Riders in the front row of a moving deck need a barrier ahead of their feet that they can also grab. One per deck, 120 a year.

It stands on two steel plates, 58 wide and centred 1,726 apart, which are bolted to the deck; their top faces are free for it. Its feet go 20 in from the plates' outer edges, so that their centres are 1,744 apart. The deck's edges are 28 outside the feet's centres, and nothing may stick out past them. The top should come 550 to 650 above the plates. A crossbar that carries a panel will be welded between the uprights, with its axis 389 above the plates.

Design for 500 N pushed forward at the top, anywhere along it, including right at a corner. Hands will be on it all day, so there can be no sharp corners or open ends. The hall is indoors; the rail is painted.

One tube bent into a U gives two uprights and a handrail with no joint where hands go. Its only open ends are the feet, which the plates close.

I use S355 tube, 34.9 x 2. The axis of the top run is 579 above the plates, so 500 N gives 290 Nm at the feet. If one upright takes it all, as with a push at a corner, the stress is 290,000 / 1,611 = 180 MPa. Shared by both, it is 90 MPa. The crossbar's help is not counted.

The two bends have a centre-line radius of 95, 2.7 times the tube's diameter. That suits a CNC bender and gives a soft corner.

Over its uprights the rail measures 1,779, which leaves about 10 to the deck's edge on each side. The feet are cut square, and the crossbar is shaped to the rail, so this piece needs no notches.

The model, in FreeCAD:

```python
"""Front rail."""

import math

import FreeCAD as App
import Part
from FreeCAD import Vector

FLAT = 6.35
DECK_TOP = 500
RAIL_WALL = 2
RAIL_D = 34.925
RAIL_X = 872
RAIL_TOP = 1085
RAIL_R = 95
RAIL_FOOT = DECK_TOP + FLAT


def mirrored(half):
    """A line that is symmetric in x, from its right half."""
    return [*half, *(Vector(-p.x, p.y, p.z) for p in reversed(half))]


def bent_path(corners, r):
    """A polyline with its square corners rounded to radius r."""
    edges = []
    start = corners[0]
    for before, corner, after in zip(corners, corners[1:], corners[2:]):
        back = (before - corner).normalize()
        ahead = (after - corner).normalize()
        first = corner + back * r
        middle = corner + (back + ahead) * (r * (1 - math.sqrt(0.5)))
        last = corner + ahead * r
        edges.append(Part.LineSegment(start, first).toShape())
        edges.append(Part.Arc(first, middle, last).toShape())
        start = last
    edges.append(Part.LineSegment(start, corners[-1]).toShape())
    return Part.Wire(edges)


def rod(path, corners, radius):
    profile = Part.Wire([Part.makeCircle(radius, corners[0], corners[1] - corners[0])])
    return path.makePipeShell([profile], True, False)


corners = mirrored([Vector(RAIL_X, 0, 0), Vector(RAIL_X, 0, RAIL_TOP - RAIL_FOOT)])
path = bent_path(corners, RAIL_R)

result = rod(path, corners, RAIL_D / 2).cut(rod(path, corners, RAIL_D / 2 - RAIL_WALL))
Part.show(result)
```
